- Quick-release plate under a 0.47 kg camera on a drone's gimbal.
- Camera: 1/4-20 UNC socket, 6 mm deep. The screw is 9.5 mm long under an 11 × 3.5 mm head, and its place along the lens must be adjustable by 20 mm.
- Slides lengthwise in a standard 38 mm dovetail channel, 50 mm long and 8 mm deep, with 3 mm bevels and 0.1 mm of play a side. A thumb screw locks it from one side.
- The channel is open at both ends. If the thumb screw works loose in flight, the camera must not slide out.
- The camera's underside has to clear the channel's rim.
- One per aircraft, 40 a year.

Nothing but a thumb screw holds the camera along the channel, so the plate needs its own end stops. I make it 80 mm long, 15 mm beyond the channel at each end. An M3 thread near each end takes a screw whose head hangs below the plate. After 8.75 mm of sliding, a head meets the end of the base.

The plate is 10 mm thick and stands 2 mm above the channel's rim. The camera screw runs in a slot 6.6 mm wide with 20 mm of travel. A 13 mm groove, 5 mm deep, sinks its head and leaves 4.5 mm of thread for the 6 mm socket.

It is milled from 6061-T6. The dovetail's sharp edges are cut back 0.5 mm a side.

The part in CadQuery (millimetres):

```python
"""Camera plate."""

import cadquery as cq

PITCH = {2: 0.4, 2.5: 0.45, 3: 0.5, 4: 0.7, 5: 0.8, 6: 1}
ARCA_W = 38
ARCA_BEVEL = 3
ARCA_L = 80
ARCA_T = 10
ARCA_SLOT = (16, 20)
ARCA_STOPS = [(side * 11, side * 36.5) for side in (1, -1)]  # safety screws, whose heads meet the base
TRIPOD_D = 6.35  # 1/4-20 UNC


def hole(d, depth, points):
    return cq.Workplane("XY").pushPoints(points).circle(d / 2).extrude(depth)


def tapped(d, depth, points):
    """A blind thread at its major diameter, with two pitches of core hole below it."""
    core = hole(d - PITCH[d], depth + 2 * PITCH[d], points)
    return core.union(hole(d, depth, points))


def dovetail(trim, top):
    """The Arca-Swiss section, standing on y = 0, with its sharp edges trimmed."""
    half = ARCA_W / 2
    side = [
        (half - trim, 0),
        (half - trim, trim),
        (half - ARCA_BEVEL, ARCA_BEVEL),
        (half - ARCA_BEVEL, top),
    ]
    return side + [(-x, y) for x, y in reversed(side)]


plate = cq.Workplane("XZ").polyline(dovetail(0.5, ARCA_T)).close().extrude(ARCA_L / 2, both=True)

for width, depth in ((TRIPOD_D + 0.25, ARCA_T), (13, ARCA_T / 2)):
    slot = (
        cq.Workplane("XY")
        .center(0, ARCA_SLOT[0])
        .slot2D(ARCA_SLOT[1] + width, width, 90)
        .extrude(depth)
    )
    plate = plate.cut(slot)

plate = plate.cut(tapped(3, 7, ARCA_STOPS))

result = plate
```
